This is the iron of a four-pole induction motor's rotor, and it carries the field between the stator and a conducting cage that is cast through it. The stator is 60 mm long with a 54 mm bore and 24 slots; punching its sheets leaves 54 mm discs over. The shaft's ground seat measures 19.53 mm (+0.011/−0.002) and must take 2.7 N m from the core without slip. Speed is up to 1,800 rpm, in either direction. The stator and both bearings are centred on one bore, and belt pull bends the shaft by less than 0.01 mm. We build 20,000 motors a year.

The field alternates in the rotor, so the core is a 60 mm stack of 0.5 mm electrical steel sheets, stamped from the stator's leftover discs and interlocked. With so little bending, a radial air gap of 0.25 mm is safe, which makes the finished diameter 53.5 mm.

Eighteen drop-shaped slots leave teeth about 4 mm wide. They are closed, so molten aluminium can't escape at the rim. The iron over them is 0.34 mm when finished. That is too thin to stamp in 0.5 mm sheet, so the blank carries 0.2 mm more on the radius and is ground after casting.

The slots twist by 15° over the length, one stator slot, to smooth the torque. The bore is 19.5 H7, 0.007 to 0.041 mm tight on the shaft. Holding 2.7 N m takes only about 0.6 MPa there.

CAD program (FreeCAD, mm):

```python
"""Rotor core."""

import math

import FreeCAD as App
import Part
from FreeCAD import Vector

CORE_L = 60
CORE_BORE = 54
AIR_GAP = 0.25
BARS = 18
BAR_IN = 16.5
BAR_OUT = 24.1
SKEW = 15
ROTOR_D = CORE_BORE - 2 * AIR_GAP
ROTOR_BORE = 19.5


def rotor_slot():
    """Closed, drop-shaped slot for a bar."""
    edges = []
    for start, end in (
        (Vector(BAR_IN, -0.9, 0), Vector(BAR_OUT, -2, 0)),
        (Vector(BAR_OUT, 2, 0), Vector(BAR_IN, 0.9, 0)),
    ):
        flank = end - start
        across = Vector(end.x, -end.y, 0)
        # the arc leaves the flank tangentially
        rise = abs(end.y) * math.tan(flank.getAngle(across - end) / 2)
        middle = Vector(end.x + math.copysign(rise, flank.x), 0, 0)
        edges.append(Part.LineSegment(start, end).toShape())
        edges.append(Part.Arc(end, middle, across).toShape())
    return Part.Wire(edges)


def skewed(profile):
    spine = Part.makePolygon([Vector(0, 0, 0), Vector(0, 0, CORE_L)])
    helix = Part.makeHelix(CORE_L * 360 / SKEW, CORE_L, 1)
    sweep = Part.BRepOffsetAPI.MakePipeShell(spine)
    sweep.setAuxiliarySpine(helix, True, 0)
    sweep.add(profile)
    sweep.build()
    sweep.makeSolid()
    return sweep.shape()


stock = 0

core = Part.makeCylinder(ROTOR_D / 2 + stock, CORE_L)
core = core.cut(Part.makeCylinder((ROTOR_BORE - stock) / 2, CORE_L))

slot = skewed(rotor_slot())
core = core.cut([slot.rotated(Vector(0, 0, 0), Vector(0, 0, 1), i * 360 / BARS) for i in range(BARS)])

result = core
Part.show(result)
```
